This tilting shaft carries a drone's spray wand and leads water to it. 150 a year. Datum: the tilt axis, with x = 0 in the wand's plane, in mm.

- Two bearings, 15 × 28 × 7, have their inner end faces at x = −13.5 and 38.5. The shaft needs slight end play.
- At x = 0 a steel wand socket with a 19.9 mm round tail crosses the axis permanently. Its 6 mm water hole faces −x.
- A toothed sector with an 18 mm bore seats at x = 20. On a 17 mm radius it has M3 screws at 30, 150, 210 and 330° from the wand, and 5 mm dowels at 90 and 270°.
- Water at 28 MPa comes from a fixed elbow at x = −36. It is 21 mm long with a 12 mm bore and slips over the shaft's end. An M6 screw keeps it on.
- Torque from wand to sector: up to 53 N m, swinging 15° each way.

Shaft, water joint and gear seat share one axis, so all are turned on one piece of stainless 304, which also brazes well to the socket.

The −x end is an 11.95 mm pin that turns in the elbow. A 5 mm wide waist receives the water between two seal grooves, so the pressure doesn't push the shaft sideways. A 4 mm cross hole and a 5 mm bore lead the water to the socket, and an M6 thread at the bore's outer end takes the screw that closes it.

The journals are 15 mm. Their shoulders stand 0.15 mm off each bearing, so the bearings aren't clamped endways. The pin is thinner than the journal, so the bearing passes over it.

The middle is a 28 mm drum with a reamed 20 mm hole through it, which leaves 0.1 mm for the braze. Beside it an 8 mm thick, 44 mm flange takes the sector. Two dowels carry the torque: 53 / (2 × 0.017) = 1.56 kN each, 79 MPa in shear. The M3 screws only clamp.

The part in FreeCAD (millimetres):

```python
"""Lance cradle. z is the tilt axis, the brief's x; the wand lies along x here. The water comes in along z, through a swivel at the -z end, so no hose has to bend."""

import math
import FreeCAD as App
import Part
from FreeCAD import Vector

X = Vector(1, 0, 0)
Z = Vector(0, 0, 1)
SIDES = (1, -1)
CHEEK_XS = (-15, 40)
PITCH_BEARING, BEARING_FLANGE, END_PLAY = (15, 28, 7), (30.5, 1.5), 0.15  # F6902
DRUM_D, DRUM_SPAN, DRUM_FLANGE, DRUM_COLLAR, GEAR_X = 28, (-12.5, 12), 44, 18, 20
SECTOR_BOLT_R = 17
SECTOR_DOWEL = (5, 16)
VALVE_X = -36
HOLDER_SEAT = 20
BARREL_W = 21
SPINDLE_D = 12
SEAL_X = 6.6
SEAL_GROOVE = (9.6, 3)
WAIST_W = 5


def polar(radius, degrees):
    return radius * math.cos(math.radians(degrees)), radius * math.sin(math.radians(degrees))


def bore(at, along, d, depth):
    return Part.makeCylinder(d / 2, depth, Vector(*at), along)


def spin(profile):
    """Revolves (diameter, z) points about z."""
    points = [Vector(d / 2, 0, z) for d, z in profile]
    return Part.Face(Part.makePolygon(points + points[:1])).revolve(Vector(0, 0, 0), Z, 360)


def groove(d, z0, z1):
    return spin([(d, z0), (2 * d, z0), (2 * d, z1), (d, z1)])


def solid_of(profile):
    """Closes a turned profile on its axis."""
    return [(0, profile[0][1]), *profile, (0, profile[-1][1])]


SPINDLE_TIP = BARREL_W / 2 - 0.3


def spindle_pin(middle, shoulder):
    """From its tip to its shoulder, the pin that turns in an elbow whose middle lies at that z."""
    return [(SPINDLE_D - 1, middle - SPINDLE_TIP), (SPINDLE_D - 0.05, middle - SPINDLE_TIP + 0.8), (SPINDLE_D - 0.05, shoulder)]


def spindle_grooves(middle):
    return [(SEAL_GROOVE[0], middle + at - w / 2, middle + at + w / 2)
            for at, w in ((-SEAL_X, SEAL_GROOVE[1]), (0, WAIST_W), (SEAL_X, SEAL_GROOVE[1]))]


def spindle_ways(middle, end):
    """The retainer's thread, the water's way along the pin up to end, and the cross hole in the waist."""
    tip = middle - SPINDLE_TIP
    return [bore((0, 0, tip), Z, 6, 10), bore((0, 0, tip), Z, 5, end - tip),
            bore((SPINDLE_D / 2, 0, middle), -X, 4, SPINDLE_D)]


JOURNAL_D = PITCH_BEARING[0] + 0.005  # k5
BEARING_XS = (CHEEK_XS[0] + BEARING_FLANGE[1], CHEEK_XS[1] - BEARING_FLANGE[1])  # inner end faces of the bearings
SHOULDERS = (BEARING_XS[0] + END_PLAY, BEARING_XS[1] - END_PLAY)
JOURNAL_ENDS = (BEARING_XS[0] - PITCH_BEARING[2], BEARING_XS[1] + PITCH_BEARING[2])
FEED_SHOULDER = VALVE_X + BARREL_W / 2 + 0.5
CRADLE_WHEEL_SIDE = [(JOURNAL_D - 1, JOURNAL_ENDS[1]), (JOURNAL_D, JOURNAL_ENDS[1] - 0.5), (JOURNAL_D, SHOULDERS[1]),
                     (DRUM_COLLAR - 0.03, SHOULDERS[1]), (DRUM_COLLAR - 0.03, GEAR_X), (DRUM_FLANGE, GEAR_X)]
CRADLE_FEED_SIDE = [*spindle_pin(VALVE_X, FEED_SHOULDER), (JOURNAL_D - 0.5, FEED_SHOULDER), (JOURNAL_D - 0.5, JOURNAL_ENDS[0] - 1),
                    (JOURNAL_D, JOURNAL_ENDS[0]), (JOURNAL_D, SHOULDERS[0]), (DRUM_COLLAR, SHOULDERS[0]), (DRUM_COLLAR, DRUM_SPAN[0]),
                    (DRUM_D, DRUM_SPAN[0]), (DRUM_D, DRUM_SPAN[1]), (DRUM_FLANGE, DRUM_SPAN[1])]
SECTOR_BOLTS = [polar(SECTOR_BOLT_R, angle) for angle in (30, 150, 210, 330)]
SECTOR_DOWELS = [(0, s * SECTOR_BOLT_R) for s in SIDES]
CRADLE_WAYS = spindle_ways(VALVE_X, 1 - HOLDER_SEAT / 2)
CRADLE_SEAT = bore((DRUM_FLANGE / 2, 0, 0), -X, HOLDER_SEAT, DRUM_FLANGE)
CRADLE_HOLES = [*(bore((*spot, GEAR_X), -Z, 3, GEAR_X - DRUM_SPAN[1]) for spot in SECTOR_BOLTS),
                *(bore((*spot, GEAR_X), -Z, SECTOR_DOWEL[0] - 0.025, GEAR_X - DRUM_SPAN[1]) for spot in SECTOR_DOWELS)]

cradle = spin(solid_of(CRADLE_FEED_SIDE + CRADLE_WHEEL_SIDE[::-1]))
for sizes in spindle_grooves(VALVE_X):
    cradle = cradle.cut(groove(*sizes))
for hole in [*CRADLE_WAYS, CRADLE_SEAT, *CRADLE_HOLES]:
    cradle = cradle.cut(hole)

result = cradle.removeSplitter()
Part.show(result)
```
